One piece has to do two jobs on an oil tank: hold the lid down, and let compressed air in and out. Take the lid's upper face as z = 0.

An M10 rod stands on the tank's axis; its thread ends at z = -48. The lid has a 16 mm hole down to z = -32, with a 2 mm O-ring in it at z = -11. Below z = -32 is the tank's air space, with oil further down. Air comes through a G1/4 fitting screwed in from above, at up to 7 bar, and must not blow straight down at the oil. It lifts the lid with 2.2 kN.

Beside it, a filler plug's seal begins 11.7 mm from the axis, so a spanner-driven head must turn inside that. The air carries some water. We need 300 a year.

The head has to hold a G1/4 port and still turn inside a radius of 11.7. Hexagon bar of 19.05 measures 11.0 to its corners and leaves 2.9 mm of wall at the thread. It is 17 high for the port's 12.5 of thread.

Below, a 15.96 land, 20 long, runs in the lid's hole and seals on its O-ring. The tail beyond it is only 14, so that the edges of its cross hole pass the ring without cutting it.

An 8.5 bore carries the air down to a 6 mm cross hole at z = -38. That lies 3 below the lid and 7 above the rod's end, and the air leaves sideways, not at the oil. About 62 mm2 of steel remain there: 2,200 / 62 = 35 N/mm2 before tightening.

The shank is 62 long, which puts 14 mm of M10 on the rod. Free-cutting steel suits a part that is mostly turning, drilling and tapping; zinc protects it.

The part in build123d (millimetres):

```python
"""Stay nut. Draws the reservoir's cap down, and lets the air in sideways, so that it doesn't churn the oil. z = 0 is under the head."""

import math
from collections import namedtuple
from build123d import *

Thread = namedtuple("Thread", "d pitch core clear")  # major diameter, pitch, tap drill, clearance drill
M10 = Thread(10, 1.5, 8.5, 10.5)
G14 = Thread(13.157, 1.337, 11.8, 13.7)
PORT_DEPTH = 12.5
RUN_OUT, PORT_RUN_OUT = 3, 1.6  # pitches of drilled hole under a blind thread
LOCATING = 0.04  # comes off a spigot
FINE_EDGE = 0.5
STAY_NUT_FLATS, STAY_NUT_H, STAY_NUT_BEVEL = 19.05, 17, 1  # 3/4 inch hexagon bar
LEAD_ANGLE = 20
STAY_NUT_LAND_D, STAY_NUT_LAND, STAY_NUT_TAIL_D, STAY_NUT_L = 16, 20, 14, 62  # from under its head
TANK_VENT_D = 6
TANK_VENT_AT = 38
STAY_TAPPED = 18
ABOVE = (Align.CENTER, Align.CENTER, Align.MIN)
DOWN = (0, 0, -1)
REAR = (0, 1, 0)


def profile(*points):
    """A half section in (radius, z), to be revolved about Z."""
    with BuildSketch(Plane.XZ) as section:
        Polygon(*points, align=None)
    return section.sketch


def facing(at, way, aim=None):
    """A place whose z points along way, and whose x along aim."""
    return Plane(origin=at, x_dir=aim, z_dir=way).location


def round_bar(d, z0, z1, mode=Mode.ADD):
    with Locations((0, 0, min(z0, z1))):
        Cylinder(d / 2, abs(z1 - z0), align=ABOVE, mode=mode)


def bore(d, z0, z1):
    round_bar(d, z0, z1, Mode.SUBTRACT)


def lead_width(length):
    """How much a seal's lead-in of this length opens, a side."""
    return length * math.tan(math.radians(LEAD_ANGLE))


def drill(at, way, d, depth):
    """A hole that ends in the point of a 118 degree drill."""
    hole = Solid.revolve(profile((0, 0), (d / 2, 0), (d / 2, depth), (0, depth + 0.3 * d)).face(), 360, Axis.Z)
    add(facing(at, way) * hole, mode=Mode.SUBTRACT)


def tap(at, way, thread, depth, run_out=RUN_OUT):
    """A blind tapped hole, drilled run_out pitches deeper than its thread."""
    drill(at, way, thread.core, depth + run_out * thread.pitch)
    with Locations(facing(at, way)):
        bore(thread.d, 0, depth)


def port(at, way):
    """ISO 228 G1/4 port."""
    tap(at, way, G14, PORT_DEPTH, PORT_RUN_OUT)


def stay_nut_shank():
    """In (radius, z), from the tip to the head; the vent passes the cap's O-ring without touching it."""
    tail, land = STAY_NUT_TAIL_D / 2, (STAY_NUT_LAND_D - LOCATING) / 2
    lead = (land - tail) / lead_width(1)
    return [(tail - FINE_EDGE, -STAY_NUT_L), (tail, FINE_EDGE - STAY_NUT_L), (tail, -STAY_NUT_LAND - lead), (land, -STAY_NUT_LAND), (land, 0)]


r, corner = STAY_NUT_FLATS / 2, STAY_NUT_FLATS / math.sqrt(3)
with BuildPart() as nut:
    with BuildSketch():
        RegularPolygon(corner, 6)
    extrude(amount=STAY_NUT_H)
    revolve(profile((r - FINE_EDGE, STAY_NUT_H), (corner + FINE_EDGE, STAY_NUT_H), (corner + FINE_EDGE, STAY_NUT_H - STAY_NUT_BEVEL)), Axis.Z, mode=Mode.SUBTRACT)
    revolve(profile((0, -STAY_NUT_L), *stay_nut_shank(), (0, 0)), Axis.Z)
    bore(M10.core, -STAY_NUT_L, STAY_NUT_H)
    bore(M10.d, -STAY_NUT_L, STAY_TAPPED - STAY_NUT_L)
    port((0, 0, STAY_NUT_H), DOWN)
    with Locations(facing((0, 0, -TANK_VENT_AT), REAR)):
        bore(TANK_VENT_D, -r, r)

result = nut.part
```
